Two of these discs make one road wheel of a rubber-tracked vehicle, running on the inside of the belt to either side of its guide horns, with the axle 50 mm above the belt. Measured from the track's middle, the horns reach 29 mm at their foot and the belt 74 mm; a bearing's inner ring, 21.4 mm across, ends at 30 mm, its outer ring and 44 mm housing stand still beside it, and the 15 mm axle has a shoulder at 55.8 mm, then an M10 thread for a nut and a 30 mm washer that together need 14 mm. A disc carries up to 925 N at about 140 rpm in mud and grit, and 1200 are needed a year without a mould.

The disc must run quietly on rubber, shrug off grit and never rust. PA6 does, and at this quantity without a mould it is turned from cast rod.

It is 100 mm in diameter. The tread runs from 32 to 72 mm, clear of the horns by 3 mm and inside the belt's edge. Its corners are chamfered 3 and 2 mm, so that they ride up a horn or the belt instead of cutting it.

A 21 mm boss, 2 mm high, bears on the inner ring only and keeps the disc off the standing housing. A dish 66 mm wide and 16 mm deep shelters the nut and takes a socket. Its floor is at 56 mm, so the nut squeezes the nylon by 0.2 mm and then seats on the axle's shoulder: creep can't loosen it. In the bore, 925 N over 15 × 25 mm is 2.5 MPa on average. The tread's middle lies 9.5 mm further out than the bore's, which adds up to 925 × 9.5 / (15 × 25² / 6) = 5.6 MPa at the outer end. That makes 8.1 MPa, still far below the 40 MPa or so at which wet PA6 yields.

The model, in FreeCAD:

```python
"""Road wheel. Measured from the track's middle; the boss bears on the bearing's inner ring."""

import FreeCAD as App
import Part
from FreeCAD import Vector

wheel_d = 100
disc_inner, disc_outer, dish_depth = 32, 72, 16  # from the track's middle
dish_floor = disc_outer - dish_depth
hub_w = 60
B6202 = (15, 35, 11, 21.4)


def turned(*profile):
    """A revolve about z of (diameter, z) corners; a third number chamfers that corner."""
    corners = [Vector(p[0] / 2, 0, p[1]) for p in profile]
    points = []
    for k, (p, here) in enumerate(zip(profile, corners)):
        ends = (corners[k - 1], corners[(k + 1) % len(corners)])
        points += [here + (end - here).normalize() * p[2] for end in ends] if len(p) > 2 else [here]
    face = Part.Face(Part.makePolygon(points + points[:1]))
    return face.revolve(Vector(0, 0, 0), Vector(0, 0, 1), 360)


bore = B6202[0]

result = turned((bore, hub_w / 2, 0.5), (21, hub_w / 2), (21, disc_inner), (wheel_d, disc_inner, 3), (wheel_d, disc_outer, 2),
              (66, disc_outer, 1), (66, dish_floor), (bore, dish_floor, 0.5))
Part.show(result)
```
